Electric leads run through the hollow side beams of a drone that vibrates whenever it flies, and the sawn ends of the beams would chafe them. A protector is needed for each end, 8,000 a year. The beam measures 25 x 40 mm outside and 21 x 36 mm inside. Counting from its centre, 10 mm spacers stand across it 5 mm to one side, the first of them 18 mm in from the end. The leads pass on the other side, centred 5.2 mm out: at most two of 9 mm and one of 3 mm, one above the other. They must touch neither metal wall nor spacers. Fitters push the protector in by hand, and nothing else holds it.

It has to grip a sawn tube and be kind to insulation, so it is a soft plug, moulded in TPU. The plug is 21.2 x 36.2 mm at its root, 0.1 mm over the bore on each side, and narrows by 1 degree so that it starts easily. It goes 8 mm deep and ends 5 mm before the first spacer.

By itself, that grip would be too slight. The bore of an extruded tube can come out 0.3 mm or more over size, and the plain plug is only 0.2 mm over it in all, so vibration could shake it out. The plug therefore has ribs along its top and bottom, over its two upright walls: 1.4 mm wide and 0.4 mm high at the lip, and running out to nothing just before the tip. They raise the overlap in height to 1 mm at the root, of which a bore 0.3 mm over size leaves 0.7 mm.

A 2.5 mm lip covers the sawn edge. Its window is 9.4 mm wide, just enough for a 9 mm lead, and flares outward by 10 degrees. At the mouth, the window's edges hold the leads 0.6 mm off the beam's wall and 0.5 mm clear of the spacers.

Farther in, the plug can't keep them clear. The beam is 430 mm long, and between its ends such flexible leads sag and sway by more than 0.5 mm, onto wall and spacers. The wiring's designer is therefore asked for a woven polyester sleeve round them, 410 mm long and at most 0.5 mm thick, put on before the plugs go in. It lies between the two plugs and makes the leads 10 mm wide, where wall and spacers leave 10.5 mm. A turn of 0.1 mm tape binds each of its ends to the leads; loose, it could creep along and leave them bare at a spacer.

The rest of the plug is hollow, with walls of about 2 mm, and is open toward the beam's wall beside the leads. Top and bottom are alike, so one shape fits all four ends.

The model, in build123d:

```python
"""Beam liner. A soft plug for the beam's end, at z = 0. Its lip covers the sawn edge, and its window keeps the leads off wall and spacers there"""

from build123d import *

DRAFT = 1.0
BEAM_X = 125.5
BEAM_W = 25
BEAM_H = 40
BEAM_WALL = 2
LANE_X, LANE_W, LINER_L, LINER_LIP = 130.7, 9.4, 8, 2.5  # the leads' lane beside the spacers, and the liners of its mouths
RIB_W, RIB_H, RIB_DRAFT = 1.4, 0.4, 4  # ribs that grip a bore which is over size; the draft runs them out just before the tip
ADD = Mode.ADD
CUT = Mode.SUBTRACT


def outline(points, radius=0):
    with BuildSketch() as sketch:
        Polygon(*points, align=None)
        if radius:
            fillet(sketch.vertices(), radius)
    return sketch.face()


def oblong(x0, x1, y0, y1, radius=0):
    return outline([(x0, y0), (x1, y0), (x1, y1), (x0, y1)], radius)


def pad(faces, start, end, draft=0, on=Plane.XY, mode=ADD):
    """Extrudes sketches from start to end along the plane's normal; with draft they narrow toward the end."""
    solids, height = [], (0, 0, abs(end - start))
    for face in faces if isinstance(faces, list) else [faces]:
        solid = Solid.extrude_taper(face, height, draft) if draft else Solid.extrude(face, height)
        solids.append(on.offset(start).location * (solid if solid.center().Z * (end - start) > 0 else solid.mirror(Plane.XY)))
    add(solids, mode=mode)


x, y, lane = BEAM_W / 2 - BEAM_WALL + 0.1, BEAM_H / 2 - BEAM_WALL + 0.1, LANE_X - BEAM_X
with BuildPart() as liner:
    pad(oblong(-x, x, -y, y, 1), 0, -LINER_L, DRAFT)
    # bars through the two upright walls, whose ends stand out as ribs at top and bottom
    pad([oblong(u - RIB_W / 2, u + RIB_W / 2, -y - RIB_H, y + RIB_H) for u in (1.8 - x, lane - LANE_W / 2 - 1)], 0, -LINER_L, RIB_DRAFT)
    pad([oblong(2 - x, lane - LANE_W / 2 - 2, 2 - y, y - 2, 1), oblong(lane - LANE_W / 2, x + 1, 2 - y, y - 2)], -LINER_L, 0, DRAFT, mode=CUT)
    pad(oblong(-BEAM_W / 2, BEAM_W / 2, -BEAM_H / 2, BEAM_H / 2, 1), 0, LINER_LIP, DRAFT)
    pad(oblong(lane - LANE_W / 2, lane + LANE_W / 2, 2.2 - y, y - 2.2, 3), 0, LINER_LIP, -10, mode=CUT)

result = liner.part
```
